Main body of a hydraulic travel motor; 3,000 a year. Datum: the pivot, where shaft axis and swivel axis cross. Forward is towards the gearbox.

- Gearbox: face at 96 forward, pilot 180 x 10, four M16 bolts on a 224 circle. The gearbox is open inside the pilot for 65.
- Bearing cups: 140 diameter, back at 60, facing rearward; 110 diameter, back at 84, facing forward.
- Seal carrier: 115 diameter, from 131 to 143, then a circlip groove 119 x 4.15.
- Rear joint: plane 121 behind the pivot, its normal 13° below the shaft line. Eight M12 at (±63, ±96) and (±81, ±65), 8 mm dowels at (±90, 0).
- Inside: a block of 134 diameter swivels from 5 to 26°.
- Two M16 stop screws, 126 off the joint normal and 91 behind the pivot, leaning 25°.
- Ports: two M26 x 1.5, one M18 x 1.5.
- Loads: 76 kN thrust, 37 kN sideways, 5 bar inside.
- Outdoors; width limit 250.

The body is a thick-walled hollow with a tilted rear face, needed 3,000 times a year. That suits sand-cast ductile iron with a core, 1.5° draft and machined faces.

The thrust decides the middle. A web 24 mm thick stands between the two bearings. The large cup presses on its shoulder, between 114 and 137 mm diameter, with 76 kN / 4,530 mm² = 17 MPa. Both bearing seats share one axis and are cut in one set-up.

The cored room has a radius of 73 mm, which leaves 6 mm beside the block, and it is stretched up and down to follow the swivel. The barrel round it has a 91 mm radius, so the side wall is 18 mm. The square flange is 208 mm wide and at least 22 mm thick. Behind each flange hole the barrel is scooped out to make room for the bolt.

At the rear the body widens into a collar that holds the joint screws. Round bosses carry the stop screws, and their ramps blend into the wall. The rims of flange, joint and stop bosses have 0.5 mm chamfers.

The model, in build123d:

```python
"""Housing."""

import math
from functools import cache
from build123d import *

PISTONS = 7
MAX_ANGLE = 26
TILT = MAX_ANGLE / 2  # of the joint face
TIGHT = 0.02
EDGE_BREAK = 0.5
DISC_THICK = 24
BIG_BEARING = dict(bore=65, od=140, width=36, cone=33, cup=23, angle=28.8, lean=24.8, rollers=16)  # ISO 355, 31313
SMALL_BEARING = dict(bore=60, od=110, width=29.75, cone=28, cup=24, angle=14.9, lean=13.1, rollers=19)  # ISO 355, 32212
WEB_REAR, WEB_FRONT, WEB_BORE, CAGE_ROOM, CAGE_DEPTH = DISC_THICK + BIG_BEARING["width"], 84, 100, 114, 5
CARRIER_D = 115
CARRIER_SEAT = 131
CARRIER_THICK = 12
CLIP_SEAT, CLIP_GROOVE, CLIP_THICK, CLIP_SLOT = CARRIER_SEAT + CARRIER_THICK, 119, 4, 4.15  # DIN 472
CARRIER_MOUTH, CARRIER_LEAD = CARRIER_D + 2, 3  # ISO 3601-2 lead-in cones of 18 degrees for the O-ring, at the mouth and behind the circlip groove
FLANGE_FACE, FLANGE_THICK, FLANGE_WIDTH, FLANGE_CORNER, FLANGE_EDGE = 96, 22, 208, 22, 2
PILOT, PILOT_LENGTH, PILOT_LEAD, BOLT_CIRCLE, BOLT_HOLE = 180, 10, 1.5, 224, 18  # ISO 3019-2
NOSE_END, NOSE_ROOT, NOSE_TAPER = 153, 174, 15
BODY_RADIUS, ROOM_RADIUS, PAD_TOP, PAD_WIDTH, BAND_SIDE, BAND_WIDTH = 91, 73, 96, 57, 99, 46
RELIEF_RADII, FLUTE_RADII, RELIEF_LENGTH = (30, 20), (23, 17), 65  # room behind the flange bolts and the lifting holes
COLLAR_ROOT, COLLAR_FRONT, JOINT = 58, 88, 121
COLLAR_OUTLINE = [(0, 121, 0), (44, 119.5, 60), (79, 109, 12), (BAND_SIDE + 1, 52, 40)]  # a quarter: x, y, corner radius
ROOT_OUTLINE = [(0, 100, 0), (26, 99, 30), (61, 85, 35), (88, 30, 30)]
LIFT_X, LIFT_Z, LIFT_THREAD = 60, 91, 12
DRAIN_Y, LOWER_DRAIN, DRAIN_SEAT, FLUSH_Y, FLUSH_SEAT, FLUSH_BOSS = 18, 35, 94, 79, 97, 32
FLUSH_DEPTH, FLUSH_SLANT, FLUSH_LENGTH = 16, 33, 58
PLATE_Y = -36
PLATE_SIZE = (46, 32)
PLATE_CORNER = 3
PLATE_SEAT = 95
RIVET_GRID = (40, 26)
PLATE_RECESS = (PLATE_SIZE[0] + 1, PLATE_SIZE[1] + 1)
STOP_Y, STOP_Z, STOP_LEAN, STOP_BOSS, STOP_RAMP, BOSS_TAPER, BOSS_RIDGE = 126, 91, 25, 43, 40, 8, 2
DRAFT, BLEND, SPOT_HEIGHT = 1.5, 4, 12
STOP_THREAD = 16
DOWEL_X = 90
DOWEL = 8
JOINT_SCREWS = [(i * x, j * y) for x, y in ((63, 96), (81, 65)) for i in (-1, 1) for j in (-1, 1)]
UP, DOWN = (Align.CENTER, Align.CENTER, Align.MIN), (Align.CENTER, Align.CENTER, Align.MAX)
COARSE = {6: 1, 8: 1.25, 12: 1.75, 14: 2, 16: 2}


def sin(a):
    return math.sin(math.radians(a))


def cos(a):
    return math.cos(math.radians(a))


def tan(a):
    return math.tan(math.radians(a))


def grid(size):
    return [(i * size[0] / 2, j * size[1] / 2) for i, j in ((1, 1), (-1, 1), (-1, -1), (1, -1))]


def circle(d, n=PISTONS, start=90):
    return [(d / 2 * cos(start + 360 * k / n), d / 2 * sin(start + 360 * k / n)) for k in range(n)]


def swung(angle):
    """The frame whose z runs rearward from the pivot, this far below the shaft's line."""
    return Rot(90 + angle, 0, 0)


def facing(at, way):
    return Plane(at, z_dir=way).location


def hole(mouths, d, depth, **more):
    """Holes that run down -z from their mouths; spot and countersink are diameters, lead the diameter and half angle of an entry cone, blend the radius round the floor."""
    return dict(mouths=mouths, d=d, depth=depth, **more)


def tapped(mouths, tap, tap_depth, depth, pitch=None, **more):
    pitch = pitch or COARSE[tap]
    return hole(mouths, round(tap - pitch, 1), depth, tap=tap, pitch=pitch, tap_depth=tap_depth, **more)


FLANGE_PLANE, JOINT_PLANE = Plane.XZ.offset(-FLANGE_FACE), Plane(swung(TILT)).offset(JOINT)
STOPS = [swung(TILT) * Rot(0, 0, a) * Pos(0, STOP_Y, STOP_Z) * Rot(-90 - STOP_LEAN, 0, 0) for a in (0, 180)]
DRAINS = [Pos(0, DRAIN_Y, DRAIN_SEAT), swung(MAX_ANGLE) * Pos(0, -DRAIN_SEAT, LOWER_DRAIN) * Rot(90, 0, 0)]
FLUSH = Pos(0, FLUSH_Y, FLUSH_SEAT)
FLUSH_WAY = facing((0, FLUSH_Y, FLUSH_SEAT - FLUSH_DEPTH + 1), (0, cos(FLUSH_SLANT), -sin(FLUSH_SLANT))) * Pos(0, 0, FLUSH_LENGTH)
RIVETS = [Pos(x, PLATE_Y + y, PLATE_SEAT) for x, y in grid(RIVET_GRID)]
HOUSING_HOLES = [
    hole([facing((x, FLANGE_FACE, z), (0, 1, 0)) for x, z in circle(BOLT_CIRCLE, 4, 45)], BOLT_HOLE, 26, countersink=BOLT_HOLE + 2 * EDGE_BREAK),
    tapped([facing((x, FLANGE_FACE, LIFT_Z), (0, 1, 0)) for x in (-LIFT_X, LIFT_X)], LIFT_THREAD, 27, 30, countersink=LIFT_THREAD + 2 * EDGE_BREAK),
    tapped(STOPS, STOP_THREAD, 38, 42, spot=STOP_BOSS + 1),
    tapped(DRAINS, 26, 26, 29, 1.5, spot=33),
    tapped([FLUSH], 18, 13, FLUSH_DEPTH, 1.5, spot=26),  # bearing flush
    hole([FLUSH_WAY], 6, FLUSH_LENGTH),  # takes it to the shaft seal, from where it passes both bearings
    hole([FLUSH * Pos(0, 0, -FLUSH_DEPTH)], 3, 33),  # with the port plugged, the small bearing pumps its oil round this way
    hole(RIVETS, 2, 6),
    tapped([swung(TILT) * Pos(x, y, JOINT) for x, y in JOINT_SCREWS], 12, 23, 27),
    hole([swung(TILT) * Pos(x, 0, JOINT) for x in (-DOWEL_X, DOWEL_X)], DOWEL, 12, ream=True),
]


def lead_depth(h):
    return (h["lead"][0] - h.get("tap", h["d"])) / 2 / tan(h["lead"][1])


def drill(*holes):
    """Cuts holes, threads, spot faces, countersinks and entry cones in the part that is being built."""
    cutters = []
    for h in holes:
        steps = [(h["d"], h["depth"], 1), (h.get("tap"), h.get("tap_depth"), 1), (h.get("spot"), 0, SPOT_HEIGHT)]
        with BuildPart(mode=Mode.PRIVATE) as cutter:
            for d, depth, above in steps:
                if d:
                    with Locations((0, 0, -depth)):
                        Cylinder(d / 2, depth + above, align=UP)
            if "blend" in h:
                fillet(cutter.edges().group_by(Axis.Z)[0], h["blend"])
            if "lead" in h:
                Cone(h.get("tap", h["d"]) / 2, h["lead"][0] / 2, lead_depth(h), align=DOWN)
            if "countersink" in h:
                Cone(0, h["countersink"] / 2, h["countersink"] / 2, align=DOWN)
        cutters += [mouth * cutter.part for mouth in h["mouths"]]
    add(cutters, mode=Mode.SUBTRACT)


def half_section(*points):
    """A face to revolve about z, through (r, z); a third value is the radius of the arc that leads there."""
    with BuildSketch(Plane.XZ) as section:
        with BuildLine():
            for a, b in zip(points, points[1:] + points[:1]):
                RadiusArc(a[:2], b[:2], -b[2]) if len(b) > 2 else Line(a[:2], b)
        make_face()
    return section.sketch


def quartered(quarter, inset=0):
    """An outline with two lines of symmetry and rounded corners."""
    half = quarter + [(x, -y, r) for x, y, r in quarter[::-1]]
    corners = half + [(-x, y, r) for x, y, r in half[-2:0:-1]]
    with BuildSketch() as outline:
        Polygon(*[c[:2] for c in corners[::-1]], align=None)
        for x, y, r in corners:
            if r:
                fillet(outline.vertices().sort_by_distance((x, y))[0], r)
        if inset:
            offset(amount=-inset, kind=Kind.INTERSECTION)
    return outline.sketch


def stretch(radius, z):
    """Half the straight side of a section that clears this radius at every swivel angle."""
    return radius / cos(TILT) - radius + z * tan(TILT)


def body_section(straight):
    """The barrel with its two pads and two side bands."""
    top, band = PAD_TOP + straight, BAND_WIDTH / 2 + straight
    with BuildSketch() as section:
        SlotCenterToCenter(2 * straight, 2 * BODY_RADIUS, rotation=90) if straight else Circle(BODY_RADIUS)
        add(quartered([(0, top, 0), (PAD_WIDTH / 2, top - PAD_WIDTH / 2 * tan(DRAFT), 0), (PAD_WIDTH / 2 + 8, top - 20, 0)]))
        add(quartered([(0, band + BAND_SIDE * tan(20), 0), (BAND_SIDE, band, 0)]))
        fillet([v for v in section.vertices() if abs(v.X) > 1], BLEND)
    return section.sketch


def hollows(part):
    """The sharp inside corners of a solid."""
    found, beside = [], {}
    for face in part.faces():
        for edge in face.edges():
            beside.setdefault(edge, []).append((face, edge))
    for sides in beside.values():
        if len(sides) == 2:
            (one, edge), (other, _) = sides
            if one.normal_at(edge @ 0.5).cross(other.normal_at(edge @ 0.5)).dot(edge % 0.5) < -0.05:
                found.append(edge)
    return ShapeList(found)


def rims(part, *planes):
    """The outlines of the machined faces that lie in these planes."""
    faces = [face for plane in planes for face in part.faces().filter_by(plane) if plane.contains(face.center(), 0.001)]
    return list(dict.fromkeys(edge for face in faces for edge in face.outer_wire().edges()))


def flange_outline():
    half = FLANGE_WIDTH / 2
    return quartered([(0, half, 0), (half, half * (1 - tan(2)), FLANGE_CORNER)])


def flange_slab():
    """The square flange, with draft to both sides of the parting at x = 0."""
    with BuildPart() as slab:
        extrude(Plane.XZ.offset(-FLANGE_FACE) * flange_outline(), 2 * FLANGE_THICK)
        split(bisect_by=Plane.YZ)
        split(bisect_by=Plane((FLANGE_WIDTH / 2, FLANGE_FACE - FLANGE_THICK, 0), z_dir=(-sin(1), cos(1), 0)))
        fillet(slab.faces().sort_by(Axis.Y)[0].edges().filter_by_position(Axis.X, 1, FLANGE_WIDTH), FLANGE_EDGE)
        mirror(about=Plane.YZ)
    return slab.part


def nose_radius(y):
    return NOSE_ROOT / 2 - (y - FLANGE_FACE) * tan(NOSE_TAPER)


PILOT_END = FLANGE_FACE + PILOT_LENGTH
NOSE_PROFILE = [(PILOT / 2, FLANGE_FACE), (PILOT / 2, PILOT_END - PILOT_LEAD), (PILOT / 2 - PILOT_LEAD, PILOT_END), (nose_radius(PILOT_END), PILOT_END),
                (nose_radius(NOSE_END - 2.7), NOSE_END - 2.7), (nose_radius(NOSE_END) - 2.9, NOSE_END, BLEND)]


def stop_boss():
    """A round boss that runs out in a ramp; its ridged top is spot-faced."""
    with BuildPart() as boss:
        with BuildSketch(Plane.XY.offset(BOSS_RIDGE)):
            with Locations((0, STOP_RAMP / 2)):
                SlotCenterToCenter(STOP_RAMP, STOP_BOSS - 2 * BOSS_RIDGE * tan(BOSS_TAPER), rotation=90)
        extrude(amount=-STOP_BOSS / 2 - BOSS_RIDGE, taper=-BOSS_TAPER)
        for side in (-DRAFT, DRAFT):
            split(bisect_by=Plane(Pos(0, 0, BOSS_RIDGE - 0.1) * Rot(0, side, 0)), keep=Keep.BOTTOM)
    return boss.part


@cache
def housing_outside():
    end = Plane(swung(TILT))
    rearward = Axis(end.origin, end.z_dir)
    with BuildPart() as collar:
        loft([end.offset(z) * quartered(q) for z, q in ((COLLAR_ROOT, ROOT_OUTLINE), (COLLAR_FRONT, COLLAR_OUTLINE), (JOINT, COLLAR_OUTLINE))], ruled=True)
        fillet(collar.edges().filter_by_position(rearward, COLLAR_FRONT - 0.1, COLLAR_FRONT + 0.1), 10)
    with BuildPart() as outside:
        loft([Plane.XZ.offset(5 - FLANGE_FACE) * body_section(0), *[end.offset(z) * body_section(stretch(PAD_TOP, z)) for z in (0, COLLAR_FRONT + 5)]], ruled=True)
        with Locations(*[facing((x, FLANGE_FACE - FLANGE_THICK, z), (0, -1, 0)) for x, z in circle(BOLT_CIRCLE, 4, 45)]):
            Cone(*RELIEF_RADII, 2 * RELIEF_LENGTH, mode=Mode.SUBTRACT)
        with Locations(*[facing((x, FLANGE_FACE - FLANGE_THICK, LIFT_Z), (0, -1, 0)) for x in (-LIFT_X, LIFT_X)]):
            Cone(*FLUTE_RADII, 2 * RELIEF_LENGTH, mode=Mode.SUBTRACT)
        add(flange_slab())
        fillet(hollows(outside.part).filter_by_position(Axis.Y, WEB_REAR, FLANGE_FACE), BLEND)
        add(collar.part)
        fillet(hollows(outside.part).filter_by_position(rearward, COLLAR_ROOT / 2, JOINT), BLEND - 1)
        with Locations(*STOPS):
            add(stop_boss())
        split(bisect_by=end.offset(JOINT), keep=Keep.BOTTOM)
        fillet(hollows(outside.part).filter_by_position(rearward, COLLAR_ROOT / 2, JOINT), BLEND - 1)
        with Locations((0, FLUSH_Y, BODY_RADIUS)):
            Cylinder(FLUSH_BOSS / 2, FLANGE_WIDTH / 2 - 1 - BODY_RADIUS, align=UP)
        revolve(Rot(-90, 0, 0) * half_section((0, FLANGE_FACE), *NOSE_PROFILE, (0, NOSE_END)), Axis.Y)
    return outside.part


def housing_room(rear):
    """The cored room in which the block swivels."""
    end = Plane(swung(TILT))
    with BuildPart() as room:
        with BuildSketch(Plane.XZ.offset(BIG_BEARING["cup"] + 1 - WEB_REAR)):
            SlotCenterToCenter(1, 2 * ROOM_RADIUS, rotation=90)
        for z in (0, rear):
            with BuildSketch(end.offset(z)):
                SlotCenterToCenter(2 * stretch(ROOM_RADIUS, z), 2 * ROOM_RADIUS, rotation=90)
        loft(ruled=True)
    return room.part


BIG_CUP, SMALL_CUP = BIG_BEARING["od"] / 2 - TIGHT, SMALL_BEARING["od"] / 2 - TIGHT  # N7 seats
HOUSING_BORE = [(BIG_CUP, DISC_THICK), (BIG_CUP, WEB_REAR), (CAGE_ROOM / 2, WEB_REAR), (CAGE_ROOM / 2, WEB_REAR + CAGE_DEPTH),
                (WEB_BORE / 2, WEB_REAR + CAGE_DEPTH), (WEB_BORE / 2, WEB_FRONT), (SMALL_CUP, WEB_FRONT), (SMALL_CUP, CARRIER_SEAT), (CARRIER_D / 2, CARRIER_SEAT),
                (CARRIER_D / 2, CLIP_SEAT - CARRIER_LEAD), (CARRIER_MOUTH / 2, CLIP_SEAT), (CARRIER_D / 2, CLIP_SEAT + CLIP_THICK), (CARRIER_D / 2, NOSE_END - CARRIER_LEAD), (CARRIER_MOUTH / 2, NOSE_END)]
CLIP_SECTION = [(CARRIER_D / 2 - 1, CLIP_SEAT), (CLIP_GROOVE / 2, CLIP_SEAT), (CLIP_GROOVE / 2, CLIP_SEAT + CLIP_SLOT), (CARRIER_D / 2 - 1, CLIP_SEAT + CLIP_SLOT)]


def way(place):
    return Plane(place).z_dir


with BuildPart() as joint_chamfer:
    extrude(JOINT_PLANE * quartered(COLLAR_OUTLINE, -EDGE_BREAK), -3 * EDGE_BREAK)
    loft([JOINT_PLANE.offset(-z) * quartered(COLLAR_OUTLINE, EDGE_BREAK - z) for z in (0, 3 * EDGE_BREAK)], ruled=True, mode=Mode.SUBTRACT)
with BuildPart() as housing:
    add(housing_outside())
    chamfer(rims(housing.part, FLANGE_PLANE), EDGE_BREAK)
    add(joint_chamfer.part, mode=Mode.SUBTRACT)
    add(housing_room(JOINT + 1), mode=Mode.SUBTRACT)
    for section in (half_section((0, DISC_THICK), *HOUSING_BORE, (0, NOSE_END)), half_section(*CLIP_SECTION)):
        revolve(Rot(-90, 0, 0) * section, Axis.Y, mode=Mode.SUBTRACT)
    with BuildSketch(Plane((0, PLATE_Y, PLATE_SEAT))):
        RectangleRounded(*PLATE_RECESS, PLATE_CORNER)
    extrude(amount=3, mode=Mode.SUBTRACT)
    drill(*HOUSING_HOLES)
    ears = housing.faces().filter_by(GeomType.PLANE).filter_by_position(Axis.Y, FLANGE_FACE - FLANGE_THICK - 1, FLANGE_FACE - FLANGE_THICK)
    chamfer([edge for ear in ears for mouth in ear.inner_wires() for edge in mouth.edges()], EDGE_BREAK)
    inside_corners = hollows(housing.part)
    for stop in STOPS:  # the rims of their spot faces
        level = housing.edges().filter_by_position(Axis(stop.position, way(stop)), -EDGE_BREAK, BOSS_RIDGE)
        chamfer([edge for edge in level if edge not in inside_corners and abs((edge @ 0.5 - stop.position).length - STOP_BOSS / 2) < 1], EDGE_BREAK)

result = housing.part
```
